On the strap round a child's prosthesis socket rides a small electronics module that feeds the sensors inside. It needs a case, 100 a year.

Take the strap's own axis as origin, with heights from the middle of its width. The strap is 16 mm wide, and its outer face is a cylinder of 27.5 mm radius. The case is to be bonded to it and should stand out as little as it can, since sleeves go over it.

The module is a board 22.4 x 11 x 1 mm, the long side round the strap, with parts up to 2 mm high on it. In its middle a micro-USB socket stands 6.5 mm above the board's underside and faces outward. The plug is pushed in and pulled out by hand. Three wires, together 2.5 mm thick, arrive from below, 8 mm to one side of the middle.

A separate flat lid, 1.8 mm thick, closes the outside and has to come off for repairs.

Height is what bothers the wearer, so I build outward from the strap in thin layers. The back is hollowed to the strap's 27.5 mm radius, which gives the adhesive an even gap. Beyond 9 mm to either side it runs flat and stands clear. The floor of the bay lies at 28.7 mm, 1.2 mm above the strap, and the face for the lid at 32.4 mm. The USB socket is taller than that and passes through the lid.

The case is 26 mm long and 19 mm high, with 1.6 mm walls round a bay of 22.8 x 11.4 mm; the board has 0.2 mm on each side. The lid stands 0.7 mm clear of the parts and can't hold the board down, so the board is glued to the floor, which takes the pull of the plug. The lid's two screws go into threaded inserts above the bay, where the solid material is 6.4 mm deep and the holes are 5 mm. Threads cut in the plastic would wear out with repairs. The wires come through a slot 3 mm wide in the lower wall, open to the lid's face, and the lid closes it. A 3 mm hole in its place would leave only 0.2 mm of wall toward the lid, too thin to print.

It is printed in ABS, standing on its lower end, so the curved back is upright and comes out smooth.

The part in FreeCAD (millimetres):

```python
"""Strap pod."""

import FreeCAD as App
import Part
from FreeCAD import Vector

STRAP_T = 1
STRAP_R = 26.5
POD_L = 26
POD_Z = (-7, 12)
POD_IN = 26
POD_FACE = 32.4
POD_FLOOR = 28.7
POD_WALL = 1.6
POD_BAY_TOP = 6
POD_SCREWS = [(-9.5, 9), (9.5, 9)]
M2_INSERT_D = 3
FAR = 60  # how far a cut runs out
POD_BAY_H, POD_BAY_L = POD_BAY_TOP - POD_Z[0] - POD_WALL, POD_L - 2 * POD_WALL
POD_WIRE_SLOT, POD_WIRE_SLOT_W = (POD_FLOOR + 0.5, 8), 3  # its bottom and its middle, and its width

pod = Part.makeBox(POD_FACE - POD_IN, POD_L, POD_Z[1] - POD_Z[0], Vector(POD_IN, -POD_L / 2, POD_Z[0]))
pod = pod.makeFillet(1.5, [e for e in pod.Edges if e.BoundBox.XLength > 1])
pod = pod.cut(Part.makeCylinder(STRAP_R + STRAP_T, FAR, Vector(0, 0, -FAR / 2)))
pod = pod.cut(Part.makeBox(FAR, POD_BAY_L, POD_BAY_H, Vector(POD_FLOOR, -POD_BAY_L / 2, POD_BAY_TOP - POD_BAY_H)))
# open to the face, where the lid closes it
x, y = POD_WIRE_SLOT
pod = pod.cut(Part.makeBox(FAR, POD_WIRE_SLOT_W, 3 * POD_WALL,
                           Vector(x, y - POD_WIRE_SLOT_W / 2, POD_Z[0] - 1.5 * POD_WALL)))
for y, z in POD_SCREWS:
    pod = pod.cut(Part.makeCylinder(M2_INSERT_D / 2, 5, Vector(POD_FACE, y, z), Vector(-1, 0, 0)))

result = pod.removeSplitter()
Part.show(result)
```
